- Steadies a drop weight that hangs under a release in a flooded hull, and must let it fall freely.
- Datum: the weight's centre; x aft, y to starboard, z up.
- Weight: painted steel, 160 mm diameter, 100 mm high, 15 kg.
- Mounting: a flat frame face at x = 135, with M8 clearance holes at y = ±62, z = ±10.
- A release bracket, 80 mm wide, lies on that face at y = 0. With its screw heads it stands 18 mm out.
- On deck a 10 mm pin with a grip length of 210 mm goes through guide and weight along y, at z = 0, and carries the weight.
- Load: 300 N, down or sideways, from a jerk of 2 g.
- Room: the hull's inside radius is 261.5 mm about an axis 198 mm above the datum.
- Four a year, in seawater.

A painted steel weight has to slide out after weeks in the sea, so I choose HDPE: it doesn't corrode and it is slippery when wet. The bore is 162 mm, 1 mm clear all round. The guide is only 40 mm high and sits at the weight's centre of mass, so side shocks don't tip the weight.

The pin's grip sets the width at 210 mm. That leaves 24 mm of wall on each side, and the pin bears with 150 / (10 × 24) = 0.6 MPa. Its 10.5 mm holes are countersunk to lead it in.

The foot runs back to the frame. With the pin in, 300 N at 135 mm makes 40 N m, which four M8 screws take in threads 27 mm deep, as plastic threads need length. A notch 88 mm wide and 25 mm deep clears the bracket. One flat shape, routed from plate and then drilled, does it all.

The part in FreeCAD (millimetres):

```python
"""Weight guide. Takes the weight's side shocks, and its whole load while the safety pin is in. The weight's centre is the origin."""

import FreeCAD as App
import Part
from FreeCAD import Vector

NOSE_JOINT = 1040
UNF = 12.7
PITCH = {3: 0.5, 4: 0.7, 5: 0.8, 6: 1, 8: 1.25, 10: 1.5, 12: 1.75, 16: 2, UNF: 1.27}
LAND = 30
SEAT = 20
NOSE_END = NOSE_JOINT - LAND / 2 - SEAT
FRAME_T = 20
NOSE_FRAME_X = NOSE_END - FRAME_T
WEIGHT_X = 850
WEIGHT_D = 160
WEIGHT_H = 100
WEIGHT_GAP = 2
BRACKET_TOP = -96
BRACKET_T = 10
BRACKET_W = 80
RELEASE_H = 40
WEIGHT_TOP = BRACKET_TOP - BRACKET_T - RELEASE_H - WEIGHT_GAP
GUIDE_Z, GUIDE_W, GUIDE_T, GUIDE_PLAY = WEIGHT_TOP - WEIGHT_H / 2, 210, 40, 1  # round the weight's centre of mass
GUIDE_SCREWS = [(s * 62, GUIDE_Z + t * 10) for s in (-1, 1) for t in (-1, 1)]
SAFETY_D = 10


def drill(at, way, d, depth, sink):
    """A hole that goes in along way. sink: the countersink's diameter."""
    sink_depth = (sink - d) / 2
    return [
        Part.makeCone(sink / 2, d / 2, sink_depth, at, way),
        Part.makeCylinder(d / 2, depth - sink_depth, at + way * sink_depth, way),
    ]


def tap(at, way, d, depth):
    """A blind threaded hole that goes in along way, with the drill's point at its end."""
    core = round(d - PITCH[d] + 0.01, 1)
    runout = 2.5 * PITCH[d]
    return [
        Part.makeCylinder(d / 2, depth, at, way),
        Part.makeCylinder(core / 2, runout, at + way * depth, way),
        Part.makeCone(core / 2, 0, 0.3 * core, at + way * (depth + runout), way),
    ]


foot = NOSE_FRAME_X - WEIGHT_X
r = GUIDE_W / 2
bottom = -GUIDE_T / 2

outline = Part.Wire([
    Part.Arc(Vector(0, r, bottom), Vector(-r, 0, bottom), Vector(0, -r, bottom)).toShape(),
    Part.LineSegment(Vector(0, -r, bottom), Vector(foot, -r, bottom)).toShape(),
    Part.LineSegment(Vector(foot, -r, bottom), Vector(foot, r, bottom)).toShape(),
    Part.LineSegment(Vector(foot, r, bottom), Vector(0, r, bottom)).toShape(),
])
part = Part.Face(outline).extrude(Vector(0, 0, GUIDE_T))

bore = Part.makeCylinder(WEIGHT_D / 2 + GUIDE_PLAY, GUIDE_T, Vector(0, 0, bottom))
slot_l, slot_w = 5 * BRACKET_T, BRACKET_W + 8
slot = Part.makeBox(slot_l, slot_w, GUIDE_T, Vector(foot - slot_l / 2, -slot_w / 2, bottom))
slot = slot.makeFillet(10, [e for e in slot.Edges if e.BoundBox.ZLength > GUIDE_T / 2])
part = part.cut([bore, slot])

holes = []
for s in (1, -1):
    holes += drill(Vector(0, s * r, 0), Vector(0, -s, 0), SAFETY_D + 0.5, (GUIDE_W - WEIGHT_D) / 2, SAFETY_D + 2)
for y, z in GUIDE_SCREWS:
    holes += tap(Vector(foot, y, z - GUIDE_Z), Vector(-1, 0, 0), 8, 27)
part = part.cut(holes)

result = part.removeSplitter()
Part.show(result)
```
